Design the small gear on the output shaft of a drill's feed motor. It turns at 2 rpm with up to 8 N·m and drives a hardened 31-tooth idler of module 1.25, 20 degrees, at 29.375 mm between centres.

Measure from the motor's mounting face. The idler's teeth lie from 7 to 18 mm. The shaft is 8 mm in diameter and 26 long, with a 3 mm cross hole at 22 mm. Four screw heads stand round the shaft on a 32 mm circle; they are 7.6 mm across and reach out to 5.6 mm. A cover closes the space at 29 mm. The gears run greased. Quantity: 1,500 a year.

The centre distance sets the tooth count: 2 x 29.375 / 1.25 - 31 = 16 teeth, on a 20 mm pitch circle. At 8 N·m the tooth force is 800 N. Over 11 mm of shared face, with a form factor near 0.3, the root sees about 200 MPa. Case-hardened 16MnCr5 carries that and resists wear against a hardened idler.

The blank is turned, then hobbed. The teeth run from 6.5 to 18 mm, so they cover the idler's full width and start 0.9 mm beyond the screw heads. The tips, 22.5 mm across, also pass inside the heads.

A plain hub carries on to the shaft's end at 26 mm and holds the 3 mm cross hole, which keeps the pin out of the teeth. At 15 mm the hub is smaller than the tooth roots, 16.9 mm, so the hob can run out over it.

The part in CadQuery (millimetres):

```python
"""Feed pinion. The motor's mounting face lies at z = -51, and its shaft points to -z."""

from math import acos, cos, pi, radians, sin, tan
import cadquery as cq

FEED_M = 1.25
PINION_N = 16
BACKLASH = 0.08
FEED_TEETH = (-69, -58)
PIN_Y = -73


def teeth(module, count, z0, z1):
    """An involute gear of 20 degrees, with a tooth on +x."""
    angle, pitch = radians(20), module * count / 2
    base, root, tip = pitch * cos(angle), pitch - 1.25 * module, pitch + module
    half = (pi * pitch / count - BACKLASH) / (2 * pitch) + tan(angle) - angle
    radii = [base + (tip - base) * k / 4 for k in range(5)]
    flank = [(r, half - tan(acos(base / r)) + acos(base / r)) for r in radii]
    foot, crest = flank[0][1], flank[-1][1]
    step = 2 * pi / count

    def at(k, r, a):
        return (r * cos(k * step + a), r * sin(k * step + a))

    profile = cq.Workplane("XY", origin=(0, 0, z0)).moveTo(*at(0, root, -foot))
    for k in range(count):
        profile = (
            profile.lineTo(*at(k, base, -foot))
            .spline([at(k, r, -a) for r, a in flank[1:]], includeCurrent=True)
            .threePointArc(at(k, tip, 0), at(k, tip, crest))
            .spline([at(k, r, a) for r, a in flank[-2::-1]], includeCurrent=True)
            .lineTo(*at(k, root, foot))
            .threePointArc(at(k, root, step / 2), at(k, root, step - foot))
        )
    return profile.close().extrude(z1 - z0)


PINION_HUB = 15
PINION_BORE = 8
PINION_PIN = 3
PINION_Y = (PIN_Y - 4, FEED_TEETH[1] + 0.5)

hub = (
    cq.Workplane("XY", origin=(0, 0, PINION_Y[0]))
    .circle(PINION_HUB / 2)
    .extrude(FEED_TEETH[0] + 1 - PINION_Y[0])
    .faces("<Z")
    .chamfer(0.5)
)
pin_hole = (
    cq.Workplane("YZ", origin=(0, 0, PIN_Y))
    .circle(PINION_PIN / 2)
    .extrude(PINION_HUB, both=True)
)

result = (
    teeth(FEED_M, PINION_N, FEED_TEETH[0], PINION_Y[1])
    .union(hub)
    .faces(">Z")
    .workplane()
    .hole(PINION_BORE)
    .cut(pin_hole)
)
```
